An air cylinder that shuts a gripper's claw pushes back against this bracket with 1,870 N, almost level, at every sack. The cylinder's rear fork has an 8.4 mm slot and a 12 mm pin, and its 75 mm square barrel begins 42 mm ahead of the pin, rising at 7°. The underside of an 8 mm steel foot plate lies 58 mm above the pin; the foot has a slot of 24.3 × 8.3 mm, lengthwise along the push, to receive the bracket. The foot's upper face is bolted flat against an aluminium beam. Two brackets go into each gripper, 600 a year, for use in dusty halls.

The push lies in the plane of the fork's slot, so a flat plate on edge takes it in its stiff direction. I cut it by laser from 8 mm S235, which fits the fork with 0.4 mm of play.

The bending grows from nothing at the pin to 1,870 N × 58 mm = 108 N m at the foot, and the outline follows it. The plate is 30 mm wide at its rounded lower end and 50 mm at the top, where the stress is 32 MPa. It stays clear of the barrel's rear corner.

Above the 50 mm shoulders a tab 24 mm wide enters the foot. It is 6 mm high in an 8 mm plate, which leaves a 2 mm recess to fill with weld and grind flush, so that the foot seats on the beam. Alone the tab would see 141 MPa, so fillet welds also join the shoulders to the foot. The pin hole is drilled and reamed to 12 mm, as a laser-cut bore would wear the pin. Zinc plating follows after welding.

The model, in build123d:

```python
"""Cylinder hanger, drawn lying flat: the pin's axis is z, and y points up to the foot."""

import math
from build123d import *

def polar(radius, angle, about=(0, 0)):
    return about[0] + radius * math.cos(math.radians(angle)), about[1] + radius * math.sin(math.radians(angle))


UNION_H = 65
MOUNT_T = 20
BEAM_X = 105
BEAM_H = 40
BEAM_TOP = -UNION_H - MOUNT_T
BEAM_BOTTOM = BEAM_TOP - BEAM_H
CLAW_AT = (235, -260)
CLAW_SWING = 40
LEVER_L = 117
CLEVIS_PIN_D = 12
CYLINDER_TILT = 7
LEVER_ANGLE = 90 + CYLINDER_TILT + CLAW_SWING / 2
LEVER_PIN = polar(LEVER_L, LEVER_ANGLE, CLAW_AT)
CYLINDER_L = (LEVER_PIN[0] + BEAM_X) / math.cos(math.radians(CYLINDER_TILT))
CYLINDER_PIN = polar(-CYLINDER_L, CYLINDER_TILT, LEVER_PIN)
HANGER_T = 8
HANGER_TAB = 24
HANGER_DROP = BEAM_BOTTOM - HANGER_T - CYLINDER_PIN[1]
HANGER_SIDE = [(15, -16, 14), (25, HANGER_DROP, 0), (HANGER_TAB / 2, HANGER_DROP, 0), (HANGER_TAB / 2, HANGER_DROP + HANGER_T - 2, 0)]
HANGER = HANGER_SIDE + [(-x, z, r) for x, z, r in HANGER_SIDE[::-1]]


def outline(corners, plane=Plane.XY):
    """A sketch of straight sides and round corners."""
    points, turns = [Vector(c[0], c[1]) for c in corners], []
    for k, (corner, p) in enumerate(zip(corners, points)):
        radius = corner[2] if len(corner) > 2 else 0
        a, b = (points[k - 1] - p).normalized(), (points[(k + 1) % len(points)] - p).normalized()
        half = math.radians(a.get_angle(b)) / 2
        turns.append([p + a * radius / math.tan(half), p + (a + b).normalized() * radius * (1 / math.sin(half) - 1), p + b * radius / math.tan(half)] if radius else [p])
    with BuildSketch(plane) as sketch:
        with BuildLine():
            for before, turn in zip(turns[-1:] + turns, turns):
                Line(before[-1], turn[0])
                if len(turn) > 1:
                    ThreePointArc(*turn)
        make_face()
    return sketch.sketch


def flat_plate(corners, thickness, *hole_sets):
    """A plate on z = 0 with sets of through holes (diameter, places)."""
    with BuildPart() as plate:
        extrude(outline(corners), thickness)
        for diameter, places in hole_sets:
            with Locations(*places):
                Hole(diameter / 2)
    return plate.part


result = flat_plate(HANGER, HANGER_T, (CLEVIS_PIN_D, [(0, 0)]))
```
